Two copper bars on a vehicle's end face meet the shoes of a charging dock. They need a mounting that insulates them from the earthed steel wall and from each other.

From the centre of the wall's window:

- Window: 104 mm wide, 96 mm high, in 2 mm steel. The mounting goes behind it.
- Wall screws: M4 x 10 from outside, at ±59 mm across and at -56, 0 and +56 mm in height.
- Bars: 84 x 22 mm, lying level at ±27 mm in height, each held by two M5 screws at ±26 mm across.
- At +26 mm each screw also clamps a cable terminal behind. It carries 40 A at 48 V, and the joint must not slacken with time or warmth.
- Indoor use; 200 vehicles a year, one each.

An insulating plate is all this needs. I choose 10 mm acetal, cut to 130 x 126 mm by laser, milled on the back to 9.8 ±0.1 mm, then drilled and tapped. It overlaps the window by 13 mm at the sides and 15 mm above and below, enough for the six wall screws. After the 2 mm wall, each M4 x 10 screw still has 8 mm of thread in the plastic, so no inserts are needed.

The two bars end up 32 mm apart, with solid plastic behind them.

Acetal creeps under a tight screw, and a slack 40 A joint heats up. So the holes on the terminal side are 8.2 mm, to take a brass sleeve 8 mm outside. The sleeve is 10 mm long, so that the terminal is clamped metal to metal. A plate left as thick as the sheet would not ensure that: acetal sheet is sold some tenths over its nominal thickness, and the terminal would then press on the plastic round a sunken sleeve. Milled to 9.8 mm, the plate leaves the sleeve about 0.2 mm proud at the back. The other two screws only hold the bars, so plain 5.5 mm holes serve them.

CAD program (CadQuery, mm):

```python
"""Charge block."""

from itertools import product as pairs
import cadquery as cq

CLEAR = {3: 3.4, 4: 4.5, 5: 5.5, 6: 6.6, 8: 9, 10: 11}  # clearance holes, ISO 273


def grid(xs, ys):
    return list(pairs(xs, ys))


def about(centre, half):
    return centre - half, centre + half


CHARGE_BLOCK = (130, 126, 9.8)  # milled on the back (z = 0), within 0.1, so that the 10 mm sleeves stand proud there
CHARGE_SCREWS = grid(about(0, 59), (-56, 0, 56))
CONTACT_Z = about(0, 27)
CONTACT_SCREWS = about(0, 26)
CONTACT_SLEEVE = 8


def make_charge_block():
    block = (
        cq.Workplane("XY")
        .box(*CHARGE_BLOCK, centered=(True, True, False))
        .edges("|Z")
        .fillet(3)
    )
    holes = cq.Workplane("XY").pushPoints(CHARGE_SCREWS).circle(4 / 2).extrude(CHARGE_BLOCK[2])
    block = block.cut(holes)
    for x, d in zip(CONTACT_SCREWS, (CLEAR[5], CONTACT_SLEEVE + 0.2)):
        holes = cq.Workplane("XY").pushPoints(grid((x,), CONTACT_Z)).circle(d / 2).extrude(CHARGE_BLOCK[2])
        block = block.cut(holes)
    return block


result = make_charge_block()
```
